The patient's lower back rests against a pad on the pelvis frame of a gait trainer, and this part is the pad's outer skin, over a 170 by 110 mm backing plate, 4.76 mm thick with 17 mm corners, that carries 20 mm of padding. It may be pressed with 700 N and is rubbed by clothing in every session; a piping cord is sewn round its side, 5 mm from the plate's back. We need 30 a year.

What touches the patient here must be soft at the rim as well as in the middle, because a tilted pelvis presses on the edge first. The front edge is therefore rounded by 10 mm, and the corners of the outline by 18 mm.

The skin is fabric 1 mm thick, stretched over the pad's shape, so it needs no tool beyond the pad itself; that suits 30 a year. It measures 172 by 112 mm outside and fits the plate's edge without slack.

Its sides run 25.8 mm deep, from the front to the plate's back face, so they hide the plate's rim and give the piping a firm place to be sewn. If the skin stopped flush with the plate's back, only a raw edge on the 4.76 mm rim would hold it stretched. The fabric is therefore cut 12 mm longer all round, and this hem is folded onto the plate's back and glued there, with notches at the corners so that it lies flat. It leaves the middle of the back open, 148 by 88 mm, where the frame bears on the bare plate.

The part in build123d (millimetres):

```python
"""Sacral cover."""

from build123d import *

PANEL_T = 4.76
CLOTH_T = 1
HIP_PAD_D = 120
HIP_PAD_T = 24
SACRAL = (172, 112)
SACRAL_T = 20
HEM_W = 12  # folded onto the plate's back and glued
BACK_T = 15
CUT = Mode.SUBTRACT


def outline(*corners):
    """A sketch through corners (u, v) or (u, v, fillet radius)."""
    points = [c[:2] for c in corners]
    if sum(a[0] * b[1] - a[1] * b[0] for a, b in zip(points, points[1:] + points[:1])) < 0:
        points.reverse()
    with BuildSketch() as sketch:
        Polygon(*points, align=None)
        for corner in corners:
            if len(corner) > 2 and corner[2] > 0:
                fillet(sketch.vertices().sort_by_distance((*corner[:2], 0))[0], corner[2])
    return sketch.sketch


def window(u, v, r):
    return outline((u[0], v[0], r), (u[1], v[0], r), (u[1], v[1], r), (u[0], v[1], r))


def pad(sketch, start, end, plane=Plane.XY, mode=Mode.ADD):
    """Extrudes a sketch between two heights over a plane."""
    extrude(plane.offset(start) * sketch, amount=end - start, dir=plane.z_dir, mode=mode)


def hip_pad_outline(inset):
    with BuildSketch() as sketch:
        Circle(HIP_PAD_D / 2 - inset)
    return sketch.sketch


def sacral_outline(inset):
    w, h = SACRAL[0] / 2 - inset, SACRAL[1] / 2 - inset
    return window((-w, w), (-h, h), 18 - inset)


def back_outline(inset):
    """Waisted, with shoulders and a neck; y is up from its lower edge."""
    half = [(82 - inset, inset, 16 - inset), (84 - inset, 66, 90 - inset), (60 - inset, 150, 120 + inset), (79 - inset, 270 - inset, 30 - inset),
            (32 - inset, 270 - inset, 8 + inset), (32 - inset, 335 - inset, 20 - inset)]
    return outline(*half, *[(-x, y, r) for x, y, r in half[::-1]])


PADS = {"hip_pad": (hip_pad_outline, HIP_PAD_T, 12), "sacral": (sacral_outline, SACRAL_T, 10), "back": (back_outline, BACK_T, 7)}  # outline, foam, edge radius


def cushion(name, inset, low=0):
    shape, foam, edge = PADS[name]
    with BuildPart() as part:
        pad(shape(inset), low, PANEL_T + foam + CLOTH_T - inset)
        fillet(part.edges().group_by(Axis.Z)[-1], edge - inset)
    return part.part


name = "sacral"

with BuildPart() as part:
    add(cushion(name, 0, -CLOTH_T))
    add(cushion(name, CLOTH_T), mode=CUT)
    pad(sacral_outline(HEM_W), -CLOTH_T, 0, mode=CUT)  # leaves the hem, drawn without its corner notches

result = part.part
```
